- 420 of these sheets form the 210 mm core of a servo rotor. It carries the magnets and passes their torque to the shaft, 230 N m at peak.
- Shaft: 50.06 mm seat with one keyway, 5 mm wide and 2.5 mm deep. The core is heated and shrunk on.
- Magnets: eight around the rim in each of six rings, three rings to each half of the core. Each magnet is a 39° arc with an inner radius of 43 mm, 4.5 mm thick and 34.7 mm long. They are glued with a 0.05 mm film and need locating.
- Four M4 rods clamp the core, on a 70 mm circle, one in line with the keyway.
- The stator has 36 slots and a 97 mm bore. Its sheets are the same steel, in the same number. Cogging against those slots must be kept low.
- Needed: 1,260,000 a year.

The sheet is stamped from the disc that the stator's 97 mm bore leaves over, so it costs no steel of its own. At 87.9 mm over its ribs it fits with 4.5 mm to spare all round.

The rim is 85.9 mm across, which leaves the glue film under the magnets. Eight ribs, 4.3 mm wide and 1 mm high, stand in the 4.5 mm gaps between magnets and set their pitch.

Eight poles and 36 slots cog 72 times a turn, once every 5°. The ribs therefore stand 1.25° off the tab in the bore. Turning half of the sheets over puts the two halves 2.5° apart, half a step, with one die and one part.

The tab is 4.8 mm wide and 2 mm high. Even without the shrink fit, each would carry 9,600 / 420 = 23 N. The rods have 4.3 mm holes.

CAD program (CadQuery, mm):

```python
"""Rotor lamination. Its ribs locate the magnets. They stand half the skew off the tab, and the rear half of the core is stacked face down."""

import cadquery as cq

CORE_SEAT_D = 50
SHEET = 0.5
CORE_D = 85.9
TAB_W = 4.8
TAB_H = 2
POLES = 8
POLE_RIB_W, POLE_RIB_H, SKEW = 4.3, 1, 2.5  # the core's halves stand half a cogging period apart
TIE_CIRCLE = 70
TIE_HOLE = 4.3

ribs = (
    cq.Workplane("XY")
    .polarArray(CORE_D / 2, SKEW / 2, 360, POLES)
    .rect(2 * POLE_RIB_H, POLE_RIB_W)
    .extrude(SHEET)
)

# the tab that drives the shaft's keyway
tab = cq.Workplane("XY").center(0, CORE_SEAT_D / 2).rect(TAB_W, 2 * TAB_H).extrude(SHEET)

tie_holes = (
    cq.Workplane("XY")
    .polarArray(TIE_CIRCLE / 2, 0, 360, 4)
    .circle(TIE_HOLE / 2)
    .extrude(SHEET)
)

lamination = (
    cq.Workplane("XY")
    .circle(CORE_D / 2)
    .circle(CORE_SEAT_D / 2)
    .extrude(SHEET)
    .union(ribs)
    .union(tab)
    .cut(tie_holes)
)

result = lamination
```
